- Supports the sitter's left forearm, and the hand when rising.
- Datum: underside, on the line through both posts; X forward from the chair's middle, Y outward, Z up.
- Rear post: 27 mm thick, leaning back 15°. Its front face is at X −175 at the height of a level 14 mm socket, whose axis is at Z 9.5 and whose bottom is at X −190.5.
- Front post: 22 mm thick, upright at X 146.5, with a 13.9 mm peg that rises 13.5 mm above the datum.
- Keep within 24 mm of the posts' line on the seat side. Outside, keep within 47 mm of it, as the chair may be 600 mm wide.
- Load: 400 N downward between the posts.
- Bare arms rest on it for hours. 5,000 a year.

Comfort asks for width, and the room is on the outside. The inner edge runs straight, 13 mm from the posts' line, and the outer edge bows to about 46 mm. That makes the rest nearly 59 mm wide.

I use beech, 19 mm thick. Midway between the posts, 400 N × 321 mm / 4 = 32 N·m, and over about 3,200 mm³ that is 10 MPa. The front peg's hole is 14 mm deep and leaves 5 mm of wood above, so nothing shows on top.

The rear end narrows in a 45° cone to a 13.9 mm round tenon, 19 mm long. It ends half a millimetre short of the socket's bottom. Once glued, this thin tenon takes some of the bending, so samples need a load test.

A CNC router cuts both faces, with the flat underside as the reference. Top edges are R6 and the sides' lower edges R3, for the skin. At the front the top rolls down on a 38 mm radius to a 2 mm high nose. Fingers curl round the nose's lower edge, so it can't stay square. R3 is more than the nose's height, so this edge is R1.5. At each end of it, where the top's rounding runs into the underside, about 4 mm of edge stays nearly square, and is sanded round.

The part in OpenSCAD (millimetres):

```openscad
// Left armrest.

$fn = 96;

EPS = 0.01;
TURN_STEPS = 16;  // facets along each turn of the outer edge
EASE_STEPS = 16;  // facets across each rounded edge

GLUE = 0.1;
RAIL_L = 400;
FRONT_X = 146.5;
ARM_T = 19;
ARM_R = 6;
ARM_EASE = 3;
NOSE_EASE = 1.5;  // the nose is too thin for the sides' radius
ARM_REAR = -171;
ARM_NOSE = 204;
NOSE_R = 38;
NOSE_H = 2;
// inner edge, and outer edge at the nose, from the line of the posts
ARM_IN = 13;
ARM_TIP = 24;
// x, y and radius where the outer edge turns
ARM_EDGE = [[-160, 11, 40], [-85, 46, 110], [30, 44, 600], [145, ARM_TIP, 200]];
// round tenons into and out of the armrest
PEG_D = 14;
PEG_L = 14;
PEG_END = -190;

NOSE_X = ARM_NOSE - sqrt(pow(NOSE_R, 2) - pow(NOSE_R - ARM_T + NOSE_H, 2));

peg = (PEG_D - GLUE) / 2;
reach = 2 * NOSE_R;

// corners of the outer edge, from rear to nose
corners = [
    [PEG_END, ARM_EDGE[0][1]],
    for (turn = ARM_EDGE) [turn[0], turn[1]],
    [ARM_NOSE, ARM_TIP]
];

function heading(i) =
    let (d = corners[i + 1] - corners[i]) atan2(d[1], d[0]);

function normal(angle) = [-sin(angle), cos(angle)];

// arc at one turn; its radius is negative where the edge is hollow
function round_corner(i, inset) =
    let (
        before = heading(i),
        after = heading(i + 1),
        radius = ARM_EDGE[i][2] * sign(before - after),
        centre = corners[i + 1]
            - radius / cos((after - before) / 2) * normal((before + after) / 2)
    )
    [for (s = [0 : TURN_STEPS])
        centre + (radius - inset) * normal(before + (after - before) * s / TURN_STEPS)];

// outline up to the start of the nose, with both sides moved in by inset
function arm_plan(inset = 0) = [
    [PEG_END - EPS, -ARM_IN + inset],
    [PEG_END - EPS, ARM_EDGE[0][1] - inset],
    for (i = [0 : len(ARM_EDGE) - 1]) each round_corner(i, inset),
    [NOSE_X, ARM_TIP - inset],
    [NOSE_X, -ARM_IN + inset]
];

// the flat length of the arm, its long edges rounded below and above
module arm_body() {
    // height and inset of each outline
    levels = [
        for (s = [0 : EASE_STEPS]) let (a = 90 * s / EASE_STEPS)
            [ARM_EASE * (1 - cos(a)), ARM_EASE * (1 - sin(a))],
        for (s = [0 : EASE_STEPS]) let (a = 90 * s / EASE_STEPS)
            [ARM_T - ARM_R + ARM_R * sin(a), ARM_R * (1 - cos(a))]
    ];
    n = len(arm_plan());
    last = len(levels) - 1;

    polyhedron(
        points = [for (level = levels) for (p = arm_plan(level[1])) [p[0], p[1], level[0]]],
        faces = [
            [for (j = [n - 1 : -1 : 0]) j],
            [for (j = [0 : n - 1]) last * n + j],
            for (k = [0 : last - 1]) for (j = [0 : n - 1])
                let (a = k * n + j, b = k * n + (j + 1) % n)
                each [[a, b, b + n], [a, b + n, a + n]]
        ],
        convexity = 4
    );
}

// sides, underside and end of the nose
module nose_underside() {
    length = ARM_NOSE - NOSE_X + EPS;
    hull()
        for (y = [-ARM_IN + ARM_EASE, ARM_TIP - ARM_EASE], z = [ARM_EASE, NOSE_R - ARM_EASE])
            translate([NOSE_X - EPS, y, z])
                rotate([0, 90, 0])
                    rotate_extrude()
                        hull() {
                            square([ARM_EASE, length - NOSE_EASE]);
                            // where fingers curl round the nose
                            translate([ARM_EASE - NOSE_EASE, length - NOSE_EASE])
                                circle(NOSE_EASE);
                        }
}

// the top runs down over the nose
module nose_top() {
    hull()
        for (x = [NOSE_X - EPS, NOSE_X])
            translate([x, 0, ARM_T - NOSE_R])
                rotate([90, 0, 0])
                    rotate_extrude(angle = 90, $fn = 192)
                        hull() {
                            translate([0, -ARM_TIP])
                                square([NOSE_R - ARM_R, ARM_TIP + ARM_IN]);
                            for (y = [-ARM_TIP + ARM_R, ARM_IN - ARM_R])
                                translate([NOSE_R - ARM_R, y])
                                    circle(ARM_R, $fn = 96);
                        }
}

// the rear end is coned down to its tenon
module cone() {
    translate([0, 0, ARM_T / 2])
        rotate([0, 90, 0])
            rotate_extrude()
                polygon([
                    [0, PEG_END],
                    [0, RAIL_L],
                    [peg + reach, RAIL_L],
                    [peg + reach, ARM_REAR + reach],
                    [peg, ARM_REAR],
                    [peg, PEG_END]
                ]);
}

module arm() {
    difference() {
        intersection() {
            union() {
                arm_body();
                intersection() {
                    nose_underside();
                    nose_top();
                }
            }
            cone();
        }
        translate([FRONT_X, 0, -EPS])
            cylinder(d = PEG_D, h = PEG_L + EPS);
    }
}

arm();
```
